Dust must not get under the carriage of our rodless cylinder. This part wipes the barrel all round the carriage's foot and presses a steel cover band back onto the barrel at both ends.

Heights are from the bore's axis, lengths from the carriage's middle. The barrel's top is flat at 24. The carriage's foot is 164 mm long and 28 mm wide down to height 31, where a shoulder slopes in to 25 mm at 29, with its underside at 26; at its ends it is open between cheeks 20.5 mm apart. A slide closes it above, at 35.

The band, 19.5 x 0.15 mm, comes down at 13° towards the barrel at ±76 mm, and a bend of 80 mm radius lays it flat from ±85 mm. A stretched rubber ring, 5 mm thick and centred at height 28.2, is there to push the part down. At the stroke's ends the cylinder's heads come to 94 mm. Speed 1 m/s, -10 to 80 °C, 800 a year.

It has to follow the barrel and not the carriage, so it is a loose frame in moulded acetal, which slides on both aluminium and steel.

Rails 2 mm high run along both sides of the foot. Their tops stand 0.3 mm into the ring's space, and that squeeze is meant to keep them on the barrel. Front walls across the ends hold the ring in place there. Along the sides the foot's shoulder, at 53°, pushes the ring outward more than down, and on a straight side its stretch hardly pulls it back. With nothing outside it, the ring need bow out only 0.25 mm to lose its squeeze, and then the band can lift the frame off the barrel. So each rail carries a rim outside the ring, 3 mm thick and up to height 29, with 34 mm between the two. A rail 2.55 mm wide would be too slender for that, as 0.2 N bows it out as far. These are 5.8 mm wide, and with their rims about 18 times as stiff sideways. The ring, which its stretch thins to 4.86 mm, is pressed in through the 3.6 mm between rim and foot.

Bending the band to 80 mm takes 14 N mm. Over the 21 mm between its two bends that makes 1.3 N, and over the 7.5 mm from the bend to the lip's end 1.8 N, so the band lifts each end of the frame with about 3 N. Against this the rim squeezes the ring 0.4 mm onto the shoulder. By estimate, with rubber of 6 MPa, that gives 1 N/mm, of which 0.6 N/mm points down. The rails bow away from it, so that only some 10 mm at each end of a rail counts in full: 6 N a rail, and 12 N on each end of the frame. If heat and age take half, 6 N is still twice the band's lift.

Midway the rails bow out until the ring lies there almost unsqueezed. So the mould is corrected until they come out bellied down by 0.1 to 0.4 mm in the middle. Held down at their ends, they then press on the barrel there with 0.1 to 0.5 N each.

The band must not be pulled taut. Clamped fast to both heads, it would be stretched by the warming barrel: 10 K would pull it with 75 N and lift each end of the frame with 17 N. So the cylinder's assemblers are asked to turn back the clamp's M3 screws at one head by an eighth of a turn, and to hold them there by thread lock, which leaves the band 0.06 mm of play to slide in. Until they do, a barrel 10 K warmer can lift the frame, as 17 N is more than the ring's 12 N.

At each end a tail reaches in between the cheeks to 73 mm and follows the band's bend, so it lays the band down gradually. The lip outside wipes it, and ends at 92.5 mm, 1.5 mm short of the head.

The frame has 0.3 mm of play at each end of the foot. Over 30 K of cooling it shrinks 0.43 mm more than the aluminium, within the 0.6 mm there. The walls stop 0.6 mm below the slide so that it can float.

The part in FreeCAD (millimetres):

```python
"""Scraper. A frame that floats round the carriage's foot, here called the yoke. Its rails wipe the barrel, its lips lay the outer band back and wipe it, and the O-ring lies on both."""

import math
import FreeCAD as App
import Part
from FreeCAD import Vector

BORE = 32
STROKE = 700
DEAD_LENGTH = 250
DRAFT, MOULD_ROUND = 0.5, 0.8
HEAD_T = 31
BARREL_L = STROKE + DEAD_LENGTH - 2 * HEAD_T
BARREL_TOP = 24
BAND_R = 80  # bends the cover band, here called the outer band, by 190 MPa
OUTER_HALF = BARREL_L / 2 + 10
OUTER_T, OUTER_LIFT, OUTER_TOE, OUTER_RAMP = 0.15, 9, 76, 13
YOKE_L = 164
YOKE_W = 28
LEDGE_Z, LEDGE_GAP = 35, 20.5  # the slide seats on two ledges, and the outer band passes between them
SCRAPER_TIP, SCRAPER_LIP_W, SCRAPER_RIM, SCRAPER_RIM_H, SCRAPER_LIP_R = 92.5, 24, 2.9, 2, 1.5
SCRAPER_FRONT = 84.5
SCRAPER_L, SCRAPER_W, SCRAPER_R = 172, 40, 3
SCRAPER_SIDE_RIM, SCRAPER_SIDE_RIM_H = 3, 3  # keeps the O-ring under the yoke's shoulder, and squeezes it there
SCRAPER_PLAY, SCRAPER_END_PLAY = 0.2, 0.3  # lets the frame shrink to -10 C
SCRAPER_TAIL, SCRAPER_SOLE_T, SCRAPER_RIB, SCRAPER_FLOAT = 73, 2.8, 2, 0.6
FRAME_CORD, FRAME_Z, FRAME_PRESS = 5, 28.2, 0.3
SCRAPER_BED = FRAME_Z - FRAME_CORD / 2 + FRAME_PRESS


def band_corners(half, z, rise, toe, ramp):
    """Corners of a band's underside: level at z, and bowed by rise between the two toes."""
    heel = toe - abs(rise) / math.tan(math.radians(ramp))
    return [(-half, z), (-toe, z), (-heel, z + rise), (heel, z + rise), (toe, z), (half, z)]


OUTER_PATH = band_corners(OUTER_HALF, BARREL_TOP, OUTER_LIFT, OUTER_TOE, OUTER_RAMP)


def polygon(*points):
    """Closed wire through the points."""
    return Part.makePolygon([Vector(*p) for p in points + points[:1]])


def beside_band(path, low, high, start, end):
    """The strip between two heights above a band's underside, from start to end along x."""
    sides = []
    for lift in (low, high):
        points = [Vector(x, 0, z + lift) for x, z in path]
        lines = []
        last = points[0]
        for before, corner, after in zip(points, points[1:], points[2:]):
            u, v = (before - corner).normalize(), (after - corner).normalize()
            half_turn = (math.pi - u.getAngle(v)) / 2
            reach = BAND_R * math.tan(half_turn)
            middle = corner + (u + v).normalize() * (BAND_R / math.cos(half_turn) - BAND_R)
            lines.append(Part.LineSegment(last, corner + u * reach))
            lines.append(Part.Arc(corner + u * reach, middle, corner + v * reach))
            last = corner + v * reach
        lines.append(Part.LineSegment(last, points[-1]))
        sides.append(lines)
    lower, upper = sides
    first, final = [
        Part.LineSegment(Vector(x, 0, z + low), Vector(x, 0, z + high)) for x, z in (path[0], path[-1])
    ]
    outline = lower + [final] + upper[::-1] + [first]
    strip = Part.Face(Part.Wire([line.toShape() for line in outline]))
    window = Part.Face(polygon((start, 0, -2 * BORE), (end, 0, -2 * BORE), (end, 0, 2 * BORE), (start, 0, 2 * BORE)))
    return strip.common(window).Faces[0]


def tongue(start, end, width, radius, z):
    """Level outline from start to end along x, with its two front corners rounded."""
    half, up = width / 2, Vector(0, 0, 1)
    return Part.Wire([
        Part.makeLine(Vector(start, -half, z), Vector(end - radius, -half, z)),
        Part.makeCircle(radius, Vector(end - radius, radius - half, z), up, 270, 360),
        Part.makeLine(Vector(end, radius - half, z), Vector(end, half - radius, z)),
        Part.makeCircle(radius, Vector(end - radius, half - radius, z), up, 0, 90),
        Part.makeLine(Vector(end - radius, half, z), Vector(start, half, z)),
        Part.makeLine(Vector(start, half, z), Vector(start, -half, z)),
    ])


sole, bed, top = BARREL_TOP, SCRAPER_BED, LEDGE_Z - SCRAPER_FLOAT
back, tail_w, rim = YOKE_L / 2 + SCRAPER_END_PLAY, LEDGE_GAP - 2 * SCRAPER_PLAY, SCRAPER_TIP - SCRAPER_RIM
slope = math.tan(math.radians(2 * DRAFT))
band_room = beside_band(OUTER_PATH, -BORE, OUTER_T, SCRAPER_TAIL - 1, SCRAPER_TIP + 1)
band_room = band_room.translated(Vector(0, -LEDGE_GAP / 2, 0)).extrude(Vector(0, LEDGE_GAP, 0))

lip = Part.Face(tongue(back, SCRAPER_TIP, SCRAPER_LIP_W, SCRAPER_LIP_R, sole))
lip = lip.extrude(Vector(0, 0, bed + SCRAPER_RIM_H - sole))
groove = Part.makeBox(rim - back, 2 * SCRAPER_LIP_W, SCRAPER_RIM_H, Vector(back, -SCRAPER_LIP_W, bed))
bevel = Part.Face(polygon(
    (SCRAPER_TIP, -SCRAPER_LIP_W, bed),
    (SCRAPER_TIP, -SCRAPER_LIP_W, bed + SCRAPER_RIM_H),
    (SCRAPER_TIP - SCRAPER_RIM_H, -SCRAPER_LIP_W, bed + SCRAPER_RIM_H),
)).extrude(Vector(0, 2 * SCRAPER_LIP_W, 0))
lip = lip.cut(groove).cut(bevel)

# Front wall across the cheeks' ends
inset = (top - bed) * slope
wall = Part.makeLoft([
    tongue(back, SCRAPER_FRONT, SCRAPER_LIP_W, SCRAPER_LIP_R, bed),
    tongue(back + inset, SCRAPER_FRONT - inset, SCRAPER_LIP_W - 2 * inset, SCRAPER_LIP_R - inset, top),
], True, True)
scraper = lip.fuse(wall).removeSplitter()

# Tail between the cheeks: a sole and two ribs
tail = Part.makeBox(back + 1 - SCRAPER_TAIL, tail_w, SCRAPER_SOLE_T, Vector(SCRAPER_TAIL, -tail_w / 2, sole))
scraper = scraper.fuse(tail).removeSplitter()
foot = sole + SCRAPER_SOLE_T
ribs = []
for y in (-1, 1):
    middle = y * (tail_w - SCRAPER_RIB) / 2
    sections = []
    for z in (foot, top):
        inset = (z - foot) * slope
        x1, x2 = SCRAPER_TAIL + inset, back + 1 - inset
        y1, y2 = middle - SCRAPER_RIB / 2 + inset, middle + SCRAPER_RIB / 2 - inset
        sections.append(polygon((x1, y1, z), (x2, y1, z), (x2, y2, z), (x1, y2, z)))
    ribs.append(Part.makeLoft(sections, True, True))
scraper = scraper.fuse(ribs).removeSplitter()
roots = [e for e in scraper.Edges if abs(e.CenterOfMass.z - foot) < 0.01]
scraper = scraper.makeFillet(MOULD_ROUND, [
    e for e in roots if abs(e.CenterOfMass.y) < tail_w / 2 - 1 and e.CenterOfMass.x > SCRAPER_TAIL + 1
])

# Rails along both sides of the yoke
rails = Part.Face(tongue(0, SCRAPER_L / 2, SCRAPER_W, SCRAPER_R, sole)).extrude(Vector(0, 0, bed - sole))
yoke_room = Part.Face(tongue(0, back, YOKE_W + 2 * SCRAPER_PLAY, MOULD_ROUND / 2, sole))
rails = rails.cut(yoke_room.extrude(Vector(0, 0, bed - sole)))
scraper = scraper.fuse(rails).removeSplitter()

# Rims on the rails, outside the O-ring
rims = [
    Part.makeBox(back, SCRAPER_SIDE_RIM, SCRAPER_SIDE_RIM_H, Vector(0, y, bed))
    for y in (-SCRAPER_W / 2, SCRAPER_W / 2 - SCRAPER_SIDE_RIM)
]
scraper = scraper.fuse(rims).removeSplitter()
scraper = scraper.cut(band_room)
scraper = scraper.fuse(scraper.mirror(Vector(0, 0, 0), Vector(1, 0, 0))).removeSplitter()

result = scraper
Part.show(result)
```
